Carries torque from a mitre gear to a spur gear inside a robot's wrist. All distances run along the shaft from the mitre gears' common apex.

- 16 to 37: bought mitre gear, bore 15 with a 1.5 flat, and a 4 mm cross-pin hole at 30.
- 37 to 46 and 96 to 105: two ball bearings, bore 15.
- 105 to 112: a loose spacer ring.
- 112 to 126: spur gear, bore 15, root diameter 59. It goes on last, from this end, and must come off for service.
- Nothing may stand nearer the apex than the mitre gear.
- 42 N m peak, both ways, up to 3,060 rpm, in grease.
- Two per wrist, 120 a year.

Every seat is nominally 15, so hardened bar can be sawn to 110.1 and ground, with no shoulders to turn. The fits do the work: 0.011 tight under the bearings and 0.03 under the spur gear.

At a friction of 0.1 that grip carries roughly 80 N m, against 42. A key in a 5 wide, 3 deep seat backs it up. An M5 thread in the end takes the screw that draws the warmed gear on. The shaft stands 0.1 past the gear, so the screw's washer lands on the shaft.

At the other end a 1.5 flat drives the mitre gear, and a reamed 4 hole takes its pin. This is the weakest place. Taken as a 13.5 round with a 4 hole, it sees about 115 MPa in shear at peak torque, before notch effects. A 30° lead-in 1 long helps the gear on.

The part in FreeCAD (millimetres):

```python
"""Cross shaft. z = 0 is the mitre gears' apex, and the shaft lies toward -z: the brief's 16 is z = -16."""

import math
import FreeCAD as App
import Part
from FreeCAD import Vector

TRAIN_W = 14
TRAIN_Y = -112
TRAIN_FIT = 0.03
TRAIN_FLOAT = 0.1
SHAFT_LEAD = (1, 30)
MITRE_PIN = 30
PITCH = {3: 0.5, 4: 0.7, 5: 0.8, 6: 1, 8: 1.25, 10: 1.5, 12: 1.75, 14: 1.5, 16: 2, 20: 1.5, 24: 3}  # M14 and M20 are the fine threads of ports and glands
SEATED = 0.011
X = Vector(1, 0, 0)
Z = Vector(0, 0, 1)


def key_seat(floor, z, w, length, height):
    """A round-ended slot along z, cut toward +x from its floor."""
    r = w / 2
    low, high = z - length / 2 + r, z + length / 2 - r
    a, b = Vector(floor, -r, low), Vector(floor, r, low)
    c, e = Vector(floor, r, high), Vector(floor, -r, high)
    outline = Part.Wire([
        Part.Arc(a, Vector(floor, 0, low - r), b).toShape(),
        Part.LineSegment(b, c).toShape(),
        Part.Arc(c, Vector(floor, 0, high + r), e).toShape(),
        Part.LineSegment(e, a).toShape(),
    ])
    return Part.Face(outline).extrude(X * height)


def tapped(level, m, depth):
    """The tools for a blind tapped hole on the z axis, from the level toward +z."""
    core = m - PITCH[m]
    drilled = depth + 2 * PITCH[m]
    return [
        Part.makeCylinder(m / 2, depth, Vector(0, 0, level), Z),
        Part.makeCylinder(core / 2, drilled, Vector(0, 0, level), Z),
        Part.makeCone(core / 2, 0, core / 2 / math.tan(math.radians(59)), Vector(0, 0, level + drilled), Z),
    ]


KEYS = {45: (8, 3), 28: (5, 2), 15: (5, 3)}  # by shaft diameter: the key seat's width and depth
KEY_L = 12
FLAT = 1.5

TRAIN_END = TRAIN_Y - TRAIN_W - TRAIN_FLOAT
d = 15
z0 = TRAIN_END
z1 = -16
flat = 21
pin = -MITRE_PIN

key = (z0 + TRAIN_Y) / 2
key_w, key_depth = KEYS[d]
lead, angle = SHAFT_LEAD
r_train = (d + TRAIN_FIT) / 2
r_gear = (d + SEATED) / 2

train_seat = Part.makeCylinder(r_train, TRAIN_Y - z0, Vector(0, 0, z0), Z)
gear_seat = Part.makeCylinder(r_gear, z1 - lead - TRAIN_Y, Vector(0, 0, TRAIN_Y), Z)
lead_in = Part.makeCone(r_gear, r_gear - lead * math.tan(math.radians(angle)), lead, Vector(0, 0, z1 - lead), Z)
part = train_seat.multiFuse([gear_seat, lead_in]).removeSplitter()

part = part.cut(key_seat(d / 2 - key_depth, key, key_w, KEY_L, key_depth + 1))
part = part.cut(Part.makeBox(FLAT + 1, 40, flat + 10, Vector(d / 2 - FLAT, -20, z1 - flat)))
part = part.cut(Part.makeCylinder(4 / 2, d - FLAT + 0.1, Vector(d / 2 - FLAT, 0, pin), -X))
for tool in tapped(z0, 5, 12):
    part = part.cut(tool)

result = part.removeSplitter()
Part.show(result)
```
